This shaft turns a floor brush under a pool robot at 95 rpm, always wet with chlorinated water. Measured along the axis from the brush's middle, a plastic core 175 mm long with a hexagonal bore 7.1 mm across flats slides over it, plain bearings with 6.2 mm bores run from 89 to 96.5 mm on both sides, and on one side a gear's hub begins at 100 mm, with a slot 3.2 mm wide right across it that ends at 104.9, and the gear can shift 0.5 mm either way along the axis; the brush is taken out downward. If the brush jams, the gear can bring 0.5 N m. The yearly need is 50,000.

Torque has to pass from a slot to a hexagon, so the shaft starts as 7 mm hexagon bar, and the drive to the core needs no machining. Stainless 316 suits the chlorinated water.

Both ends are turned to 5.95 mm, which gives 0.25 mm of play in the bearings. The hexagon stops at 88.7 mm on each side; its shoulders locate the shaft between the bearings with 0.3 mm a side. Toward the gear, the tang meets the slot's end after 0.2 mm and pushes the gear along for the last 0.1 mm, which the gear's own 0.5 mm allows.

On the gear's side the end is milled to a tang 3 mm thick and 8 long, of which 4.7 mm lies in the slot. With 0.5 N m it sees 500 / (0.246 × 5.95 × 3²) = 38 MPa in shear, well inside what the steel takes. With the slot turned upright, the tang slides down out of it, so the brush comes off while the gear stays in place.

The part in OpenSCAD (millimetres):

```openscad
// Brush shaft.

$fn = 96;

BRUSH_HEX = 7;
JOURNAL_D = 5.95;
SHAFT_SHOULDER = 88.7;
SHAFT_ENDS = [-96.5, 104.7];
TANG_T = 3;
TANG_L = 8;

chamfer = 0.5;
eps = 0.01;

start = SHAFT_ENDS[0];
end = SHAFT_ENDS[1];

module journal() {
    rotate_extrude()
        polygon([
            [0, start],
            [JOURNAL_D / 2 - chamfer, start],
            [JOURNAL_D / 2, start + chamfer],
            [JOURNAL_D / 2, end - chamfer],
            [JOURNAL_D / 2 - chamfer, end],
            [0, end]
        ]);
}

module hexagon(across_flats) {
    circle(r = across_flats / sqrt(3), $fn = 6);
}

module tang_cutters() {
    for (side = [-1, 1])
        translate([0, side * (TANG_T + JOURNAL_D) / 2, end - TANG_L / 2 + eps / 2])
            cube([2 * JOURNAL_D, JOURNAL_D, TANG_L + eps], center = true);
}

difference() {
    union() {
        journal();
        linear_extrude(height = 2 * SHAFT_SHOULDER, center = true)
            hexagon(BRUSH_HEX);
    }
    tang_cutters();
}
```
